A steel cover strip, 23 mm wide and 0.1 mm thick, climbs from the top of a linear axis into a tunnel through the moving carriage. It may be pulled taut, and must then slide on something other than the tunnel's aluminium edge. Design that support for the carriage's end face, which is y 0; heights count from the axis's base. The tunnel's floor is at z 46 and the strip runs inside at z 47.4. Outside it descends at 23° and must not bend tighter than a 40 mm radius. The face has two holes, 2.5 mm wide and 7 mm deep, at x ±8, z 43.7. A cap screwed on afterwards can trap projections up to 28.4 mm wide within 2.2 mm of the face and below z 44. Two per axis makes 2,000 a year.

What the strip needs is a smooth saddle. I mould it in acetal, which slides dry on steel. The top follows a 40 mm radius whose crest lies 7.5 mm inside the tunnel. At the face it stands 0.7 mm above the tunnel's floor, so a taut strip cannot touch the edge.

The saddle is 8 mm long. There its slope has reached 23°, the same as the strip's, so the strip leaves it without a kink. It is as wide as the strip, 23 mm.

Two pegs, 2.56 mm thick and 6 mm long, press into the 2.5 mm holes and hold the guide until the cap is on. Ears 28 mm wide and 2 mm thick then let the cap trap it, so the press fit need not last. The mould parts at the face on the carriage, with the pegs in the core, and it is gated from below; no seam therefore crosses the saddle. The parting line does follow its upper edge at the face, where a taut strip bears, so any flash there must be trimmed off before the guide is fitted.

The model, in CadQuery:

```python
"""Strip guide. The saddle on which the strip climbs to the tunnel. Its face on the carriage is y = 0, its underside z = 0."""

import cadquery as cq

LEAD_IN = 0.4
STRIP_Z = 39.8
TABLE_L = 92
TUNNEL_H = 3
TUNNEL_Z = 46
STRIP_W, STRIP_T = 23, 0.1
LINER_T = 1.5
LINER_Z = TUNNEL_Z + TUNNEL_H - LINER_T
STRIP_RISE = LINER_Z - STRIP_T - STRIP_Z
STRIP_R = 40
STRIP_CREST_Y = 38.5
GUIDE_L, GUIDE_Z, EAR = 8, 42.3, (28, 2, 1.5)
PEG_D, PEG_L, PEG_GRIP, PEG_X, PEG_Z = 2.5, 6, 0.06, 8, 43.7  # pressed into reamed holes
DRAFT = 1

PEGS = [(-PEG_X, PEG_Z), (PEG_X, PEG_Z)]

crest, peg = (STRIP_CREST_Y - TABLE_L / 2, STRIP_Z + STRIP_RISE - GUIDE_Z), (PEG_D + PEG_GRIP) / 2
height = TUNNEL_Z + 1 - GUIDE_Z

saddle = (
    cq.Workplane("YZ", origin=(-STRIP_W, 0, 0))
    .center(crest[0], crest[1] - STRIP_R)
    .circle(STRIP_R)
    .extrude(2 * STRIP_W)
)
guide = (
    cq.Workplane("ZX", origin=(0, 0, height / 2))
    .rect(height, STRIP_W)
    .extrude(GUIDE_L, taper=DRAFT)
    .intersect(saddle)
)

# ears, which the cap traps
ears = cq.Workplane("ZX", origin=(0, 0, EAR[2] / 2)).rect(EAR[2], EAR[0]).extrude(EAR[1], taper=DRAFT)
guide = guide.union(ears)

pin = (
    cq.Workplane("XY")
    .polyline([(0, 0), (peg, 0), (peg, -(PEG_L - 2 * LEAD_IN)), (peg - LEAD_IN, -PEG_L), (0, -PEG_L)])
    .close()
    .revolve(360, (0, 0, 0), (0, 1, 0))
)
for x, z in PEGS:
    guide = guide.union(pin.translate((x, 0, z - GUIDE_Z)))

result = guide
```
